This part joins a robot's elbow drive to its forearm, which folds through 130°; 200 a year. From the crossing of the elbow axis and the forearm's centre line, the drive's output face lies 28 mm outward, with a pilot 12 mm across and 2 high, two 3 mm pins 2 high on the forearm's line and four M3 threads at 45° to it, these six on a 22 mm circle, while the drive's body, 55 mm across, fills the space from 27 mm outward to 27 mm inward. The upper arm's bracket, 24 mm wide and 15 to 27 mm outward, rises from that body in line with the straight forearm. The forearm is a 16 mm tube that starts 36 mm below the elbow axis, its outer cover starts 34.5 mm below the axis and leaves room to 31 mm outward at its widest, an inner cover needs two M3 threads 45 mm below the axis and 6 mm either side of centre, on a face 20 mm inward, and the load is 42 N·m from the drive or 5 kg held 297 mm from the elbow, in any direction.

The drive fills the middle, so the forearm hangs from one cheek on the output and is led back under the drive by a crossbar. The crossbar's top is 29 mm below the axis and clears the 55 mm body by 1.5 mm at every angle, and its corner clears the upper arm's bracket by 2.5 mm at the full 130°.

The cheek is a disc of 52 mm, 5 mm thick, with a neck 24 mm wide. Its worst load is the 5 kg acting along the elbow axis: 49 N × 267 mm on a 24 × 5 section gives 131 MPa. The drive's 42 N·m, which acts edgewise, gives only 88.

The pilot's seat is blind, 2.5 mm deep, and the M3 screws are countersunk into the outer face. The tube enters a socket 20 mm deep, with a 3 mm cross pin.

One piece keeps output and socket square to each other, so I mill it from a 7075 block in three set-ups, then tumble and anodise it.

CAD program (CadQuery, mm):

```python
"""Elbow yoke. The outer cheek on the elbow's output, and the crossbar with the forearm's socket.

It lies on its side: the origin is where the elbow axis crosses the forearm's centre line, the forearm runs toward -y, and +z is outward.
"""

import cadquery as cq

PITCH = {2: 0.4, 2.5: 0.45, 3: 0.5, 4: 0.7, 5: 0.8, 6: 1, 8: 1.25}
CLEAR = {2: 2.2, 2.5: 2.9, 3: 3.4, 4: 4.5, 5: 5.5, 6: 6.6, 8: 9}
SINK = 2.24                                # ISO 10642 head over thread diameter
OUTPUT = 6
OUTPUT_PILOT = 12
SCREW, DOWEL, BOLT_CIRCLE = 3, 3, 22
ELBOW_FACE = 22
CHEEK, CHEEK_THICK, CROSSBAR, CROSSBAR_HALF, YOKE_END = 52, 5, (-29, -34), 12, -20
CAP_SCREWS = [(-6, -45), (6, -45)]
ARM_TUBE, ARM_TUBE_Z, ARM_SOCKET, ARM_PIN = 16, (-228, -36), 20, (3, 20)

face, (top, step), mouth = ELBOW_FACE + OUTPUT, CROSSBAR, ARM_TUBE_Z[1] - ARM_SOCKET

# Cheek
yoke = (
    cq.Workplane("XY", origin=(0, 0, face))
    .circle(CHEEK / 2)
    .extrude(CHEEK_THICK)
    .moveTo(0, step / 2)
    .rect(2 * CROSSBAR_HALF, -step)
    .extrude(CHEEK_THICK)
    .edges("|Z")
    .edges(cq.selectors.BoxSelector((-CHEEK / 2, top, face), (CHEEK / 2, -10, face + CHEEK_THICK)))
    .fillet(6.5)
)

# Pilot bore, screw holes and dowel holes for the drive's output
yoke = yoke.cut(cq.Workplane("XY", origin=(0, 0, face)).circle(OUTPUT_PILOT / 2).extrude(2.5))
yoke = (
    yoke.faces(">Z").workplane(origin=(0, 0, 0))
    .polarArray(BOLT_CIRCLE / 2, 45, 360, 4)
    .cskHole(CLEAR[SCREW], SINK * SCREW, 90)
)
yoke = (
    yoke.faces(">Z").workplane(origin=(0, 0, 0))
    .polarArray(BOLT_CIRCLE / 2, 90, 360, 2)
    .hole(DOWEL)
)

# Crossbar and the block of the forearm's socket
yoke = yoke.union(
    cq.Workplane("XY", origin=(0, step - 6, 0))
    .box(2 * CROSSBAR_HALF, top - step + 6, face + 1, centered=(True, False, False))
).union(
    cq.Workplane("XY", origin=(0, mouth, YOKE_END))
    .box(2 * CROSSBAR_HALF, top - mouth, 12 - YOKE_END, centered=(True, False, False))
)

# Socket and its cross pin
yoke = yoke.cut(
    cq.Workplane("XZ", origin=(0, mouth, 0)).circle((ARM_TUBE + 0.1) / 2).extrude(-ARM_SOCKET)
).cut(
    cq.Workplane("XY", origin=(0, mouth + ARM_SOCKET / 2, 12)).circle(ARM_PIN[0] / 2).extrude(-40)
)

# Blind tapped holes; the tap drill runs on past the thread.
end = cq.Workplane("XY", origin=(0, 0, YOKE_END)).pushPoints(CAP_SCREWS)
yoke = yoke.cut(end.circle((SCREW - PITCH[SCREW]) / 2).extrude(7 + 2 * PITCH[SCREW]))
yoke = yoke.cut(
    cq.Workplane("XY", origin=(0, 0, YOKE_END)).pushPoints(CAP_SCREWS).circle(SCREW / 2).extrude(7)
)

result = yoke
```
